- Covers the joint between the two halves of a robot's forearm, on top, above the electronics bay.
- The top is 38 mm wide, 36 mm of it flat between 1 mm chamfers, with the joint along its middle. The halves are sealed to each other. The bay runs from 160 to 388 mm ahead of the elbow axis, the datum for all lengths.
- Fittings pass through into the left half, 9.5 mm left of the joint: an M4 cable clip at 245, an M5 vent at 312 and an M12 socket at 359.
- The left half also has M3 threads at 281 and 331, 4 mm left of the joint.
- The right half must come off sideways with the cover left in place.
- Rain and hosing; hands touch the edges. No load.
- 40 a year.

With no load to carry, 1 mm of 5052 sheet is enough. It is laser-cut flat, with every hole in the same cut.

The strip measures 220 × 35 mm. It spans nearly the whole bay and stays 1.5 mm inside each side of the forearm, 0.5 mm short of the chamfers, so it doesn't catch. The corners are rounded to 2 mm.

All five holes lie on the left side of the joint. Two M3 screws hold the strip to the left half, and the socket, vent and clip pass through clearance holes. Nothing ties it to the right half, which can slide out from under it. Sealant goes under the left side only; water that creeps under the right side meets the joint's own sealant.

A strip this limp would bend in a tumbler, so its upper edge is broken on the mill.

CAD program (build123d, mm):

```python
"""Forearm strip."""

from build123d import *

FOREARM_HALF = 19
FOREARM_SOCKET, FOREARM_VENT, FOREARM_TOP_CLIP, ROOF_Z = 359, 312, 245, FOREARM_HALF / 2
STRIP_X = (164, 384)
STRIP_HALF = 17.5
STRIP_T = 1
STRIP_SCREWS = (281, 331)
ROOF_SCREW_Z = 4
CLEAR = {2: 2.4, 2.5: 2.9, 3: 3.4, 4: 4.5, 5: 5.5, 6: 6.6, 8: 9}
CUT = Mode.SUBTRACT


def oblong(x0, x1, y0, y1, r=0):
    with BuildSketch() as sketch:
        with Locations(((x0 + x1) / 2, (y0 + y1) / 2)):
            Rectangle(abs(x1 - x0), abs(y1 - y0))
        if r:
            fillet(sketch.vertices(), r)
    return sketch.sketch


def pad(sketch, z0, z1, on=Plane.XY, mode=Mode.ADD):
    extrude(on.offset(min(z0, z1)) * sketch, amount=abs(z1 - z0), dir=on.z_dir, mode=mode)


def turned(*profile):
    """A solid of revolution about z from the corners (diameter, z) of its section."""
    with BuildPart() as solid:
        with BuildSketch(Plane.XZ):
            Polygon(*[(d / 2, z) for d, z in profile], align=None)
        revolve(axis=Axis.Z)
    return solid.part


def bore(points, profile, on=Plane.XY):
    tool = turned((0, profile[0][1]), *profile, (0, profile[-1][1]))
    add([on.location * Pos(*p) * tool for p in points], mode=CUT)


def drill(points, d, z0, z1, on=Plane.XY):
    bore(points, [(d, z0), (d, z1)], on)


with BuildPart() as strip:
    pad(oblong(*STRIP_X, -STRIP_HALF, STRIP_HALF, 2), 0, STRIP_T)
    for x, d in ((FOREARM_SOCKET, 12.2), (FOREARM_VENT, CLEAR[5]), (FOREARM_TOP_CLIP, CLEAR[4])):
        drill([(x, ROOF_Z)], d, 0, STRIP_T)
    drill([(x, ROOF_SCREW_Z) for x in STRIP_SCREWS], CLEAR[3], 0, STRIP_T)

result = strip.part
```
